- Closes the body of a pipetting machine behind its work area. Heights are from the bench, y to the rear from the head's centre.
- Side frames: inner faces at x ±97, with M3 threads at y 78, heights 105, 170 and 235.
- Base lid: ends at y 66.8. Its foam gasket, from 66 to 69 high, must press on this part.
- Head: an ear 156 wide reaches back to y 70. Its underside comes down to 215.5. No finger may be crushed beneath it, which takes a gap of 25.
- A shield that moves with the head runs at y 71.5 and covers what lies behind.
- Room: the deck's rear edge at y 55; brackets on the side frames from 256 up; leads below 60.
- Splashes and wiping; no working load. 150 a year.

Nothing loads this part beyond a hand, so 1.5 mm sheet is enough: 5052, laser-cut, folded and powder-coated black against splashes.

The front face stands at y 67, 12 behind the deck, and runs from 66 to 253 high. Its lower edge covers the full height of the lid's gasket, and its top stays under the brackets.

The head's ear would hit a full-width sheet. A notch 160 wide gives it 2 mm a side and goes down to 189. At the head's lowest point that leaves 26.5 under the ear, more than the 25 a finger needs. The moving shield closes the view, 3 mm behind the sheet.

Both sides fold back by 17 to lie on the frames, with three 3.4 holes in each. The screws go in from the inside, so none shows on the front.

CAD program (build123d, mm):

```python
"""Wall."""

from build123d import *

UP = (0, 0, 1)
FRONT = (0, -1, 0)
BACK = (0, 1, 0)
LEFT = (-1, 0, 0)
RIGHT = (1, 0, 0)
HANGING = (Align.CENTER, Align.CENTER, Align.MAX)
CLEARANCE = {2.5: 2.9, 3: 3.4, 4: 4.5, 5: 5.5, 6: 6.6, 8: 9}
SHEET, BEND_R = 1.5, 1.5
BEND = SHEET + BEND_R
HALF = 118
TRIM_W = 21
WALL_Y, WALL_Z, WALL_TOP, NOTCH_W, NOTCH_Z = 67, 66, 253, 160, 189
TRIM_INNER = HALF - TRIM_W
WALL_SCREWS = [(78, z) for z in (105, 170, 235)]


def on(spots, level, facing=UP):
    """Places on a face, their z pointing out of it. Spots are (x, y) on a top or bottom, (x, z) on a front or back, (y, z) on a side."""
    axis = [abs(k) for k in facing].index(1)
    return [Plane((*spot[:axis], level, *spot[axis:]), x_dir=BACK if axis == 0 else RIGHT, z_dir=facing).location for spot in spots]


def slab(xs, ys, zs, mode=Mode.ADD):
    with Locations((sum(xs) / 2, sum(ys) / 2, sum(zs) / 2)):
        Box(abs(xs[1] - xs[0]), abs(ys[1] - ys[0]), abs(zs[1] - zs[0]), mode=mode)


def drilled(places, d, depth):
    with Locations(*places):
        Cylinder(d / 2, depth, align=HANGING, mode=Mode.SUBTRACT)


def pocket(places, width, height, radius, depth):
    with BuildSketch(*[Plane(place) for place in places]) as shape:
        RectangleRounded(width, height, radius)
    extrude(shape.sketch, -depth, mode=Mode.SUBTRACT)


def flange(start, outward, inward, length, leg, t=SHEET):
    """A right-angled bend and its leg, from a corner of the sheet's outer face. It runs along outward x inward."""
    across = Plane(start, x_dir=outward, z_dir=Vector(outward).cross(Vector(inward)))
    with BuildSketch(across) as section:
        with Locations((0, 2 * t)):
            Circle(2 * t)
            Circle(t, mode=Mode.SUBTRACT)
        Rectangle(2 * t, 2 * t, align=Align.MIN, mode=Mode.INTERSECT)
        with Locations((t, 2 * t)):
            Rectangle(t, leg - 2 * t, align=Align.MIN)
    extrude(section.sketch, length, dir=across.z_dir)


half = TRIM_INNER - BEND
with BuildPart() as wall:
    slab((-half, half), (WALL_Y, WALL_Y + SHEET), (WALL_Z, WALL_TOP))
    pocket(on([(0, WALL_TOP)], WALL_Y, FRONT), NOTCH_W, 2 * (WALL_TOP - NOTCH_Z), 2, SHEET)
    flange((half, WALL_Y, WALL_Z), RIGHT, BACK, WALL_TOP - WALL_Z, 17)
    flange((-half, WALL_Y, WALL_TOP), LEFT, BACK, WALL_TOP - WALL_Z, 17)
    drilled(on(WALL_SCREWS, TRIM_INNER, RIGHT) + on(WALL_SCREWS, -TRIM_INNER, LEFT), CLEARANCE[3], SHEET)

result = wall.part
```
